The front foot of a weight bench carries the upright and keeps the bench from tipping forward. Positions are from the upright's axis and the floor.
- A saddle on the upright's end drops over the foot: 51.6 mm wide inside (fore and aft), 120 mm long (across), with its inner top face 75.85 mm above the floor.
- Two M10 bolts, 44 mm either side of centre and 40.9 mm up, run fore and aft through saddle and foot and are fully tightened.
- Rubber caps plug into the foot's ends. They lift it 6 mm, add 42 mm to each end and bear along 68 mm beneath it.
- A leg hold-down can push down with 1,500 N, 199 mm ahead of the axis.
- Up to 3.9 kN comes down through the saddle.
- Overall width at most 700 mm. 2,000 a year.

The floor contact has to lie ahead of the 199 mm where the legs push, so a straight cross tube won't do. I bend one S235 tube into a U with legs reaching 280 mm forward, 548 mm apart on centres.

The saddle and caps leave a section 50.8 wide and 69.85 mm high, here with a 2 mm wall. Each leg takes 1.95 kN, about 267 mm ahead. At the saddle's edge that gives some 46 MPa in bending and 39 MPa in torsional shear, well inside S235.

Draw bending this tube wants a generous radius: 165 mm is over three times its depth. It leaves 218 mm straight for the 120 mm saddle and 115 mm at each leg for the cap.

Tight bolts would crush 2 mm walls, so the bolt holes are 16 mm, for spacer tubes welded in. Their edges are chamfered 1.5 mm so that the welds can be dressed flush.

CAD program (CadQuery, mm):

```python
"""U foot. The origin is on the upright's axis at the tube's mid-height, 40.925 mm above the floor; the legs reach forward along -X."""

import cadquery as cq

WIDE, DEEP, TUBE_R = 69.85, 50.8, 4  # frame and foot tube
WALL = 2
SPACER_HOLE = 16
WELD_CHAMFER = 1.5
U_SPAN, U_LEG, U_R = 548, 280, 165  # on the centre line
SADDLE_BOLT_Y = 44


def spacer_holes(tube, ys, d, through):
    """Holes along X at each y, countersunk at both ends for welds that are dressed flush."""
    csk_d = d + 2 * WELD_CHAMFER
    return (
        tube
        .copyWorkplane(cq.Workplane("YZ", origin=(through / 2, 0, 0)))
        .pushPoints([(y, 0) for y in ys])
        .cskHole(d, csk_d, 90, through)
        .copyWorkplane(cq.Workplane("ZY", origin=(-through / 2, 0, 0)))
        .pushPoints([(0, y) for y in ys])
        .cskHole(d, csk_d, 90, through)
    )


path = (
    cq.Workplane("XY")
    .moveTo(-U_LEG, -U_SPAN / 2)
    .lineTo(-U_R, -U_SPAN / 2)
    .tangentArcPoint((0, -U_SPAN / 2 + U_R), relative=False)
    .lineTo(0, U_SPAN / 2 - U_R)
    .tangentArcPoint((-U_R, U_SPAN / 2), relative=False)
    .lineTo(-U_LEG, U_SPAN / 2)
    .wire()
)

bore = cq.Sketch().rect(DEEP - 2 * WALL, WIDE - 2 * WALL).vertices().fillet(TUBE_R - WALL).reset()
section = cq.Sketch().rect(DEEP, WIDE).vertices().fillet(TUBE_R).reset().face(bore, mode="s")

foot = cq.Workplane("YZ", origin=(-U_LEG, -U_SPAN / 2, 0)).placeSketch(section).sweep(path)

result = spacer_holes(foot, (-SADDLE_BOLT_Y, SADDLE_BOLT_Y), SPACER_HOLE, DEEP)
```
